Between a steering servo and its fin shaft we need a floating middle piece that passes torque while the two shafts are up to 1.5 mm out of line.

Datum is the face of the servo's hub. The shaft's hub faces it 10 mm away at the closest. Both hubs are stainless, 20 mm in diameter. Each has a tongue 18 mm long, 5 mm wide and 5 mm high across its face, chamfered 1.2 mm at the top, the two at right angles. Tongue and slot widths together scatter by up to 0.09 mm, and any bought hub must go in.

When the shaft is pulled out, a cage must keep the piece on the servo. The cage has a 29 mm bore and a 23 mm mouth, whose lip lies 9.2 mm from the datum.

It turns ±25°, in dry air with little grease, at 2 N·m and 5 at peak. Lost motion disturbs steering. Make 48 a year.

The piece slides on stainless tongues with little grease, so I choose phosphor bronze, which does not gall on them. It is turned as a plain disc, and a slot is milled across each face at right angles.

The diameter is 26 mm. That is too wide for the 23 mm mouth, and leaves 1.5 mm a side in the 29 mm bore for shaft offset. The thickness is 8.7 mm, which leaves 0.5 mm under the lip and 1.3 mm between the hubs.

Each slot is 5 mm deep, so the two break into each other at the centre. Bronze remains on both sides of the crossing. Less its chamfer, 2.6 mm of the shaft's tongue bears, so 5 N·m gives about 36 MPa at the tongue ends.

The slots are 5.12 mm wide. Their 0.12 mm of play is more than the 0.09 mm scatter, so every hub enters. The price is 0.12 / 18 rad, or 0.4°, of play each way at each slot: 0.8° in all.

CAD program (CadQuery, mm):

```python
"""Coupling disc. Wider than the hubs, so that its cage holds it while the hub of the fin shaft is drawn.

z = 0 is its face toward the servo, drawn 0.1 off the datum, and z points to the fin.
COUPLING_IN and COUPLING_OUT are the backs of the two hubs, measured from the hull axis, which lies 64 below the datum.
"""

import cadquery as cq

COUPLING_IN = 57
COUPLING_OUT = 81
COUPLING_HUB = 7
TONGUE_W = 5
TONGUE_H = 5
TONGUE_PLAY = 0.12  # tongue and slot scatter by 0.09 at worst; the two slots leave a fin 0.8 degrees each way
COUPLING_FLOAT = 1.2
DISC_D, DISC_SLOT, DISC_IN, DISC_OUT = 26, TONGUE_W + TONGUE_PLAY, COUPLING_IN + COUPLING_HUB + 0.1, COUPLING_OUT - COUPLING_HUB - COUPLING_FLOAT


disc = (
    cq.Workplane("XY")
    .circle(DISC_D / 2)
    .extrude(DISC_OUT - DISC_IN)
    .edges("%CIRCLE")
    .chamfer(0.3)
)

slot = cq.Workplane("XY").box(DISC_D + 2, DISC_SLOT, TONGUE_H, centered=(True, True, False))

result = disc.cut(slot).cut(
    slot.rotate((0, 0, 0), (0, 0, 1), 90).translate((0, 0, DISC_OUT - DISC_IN - TONGUE_H))
)
```
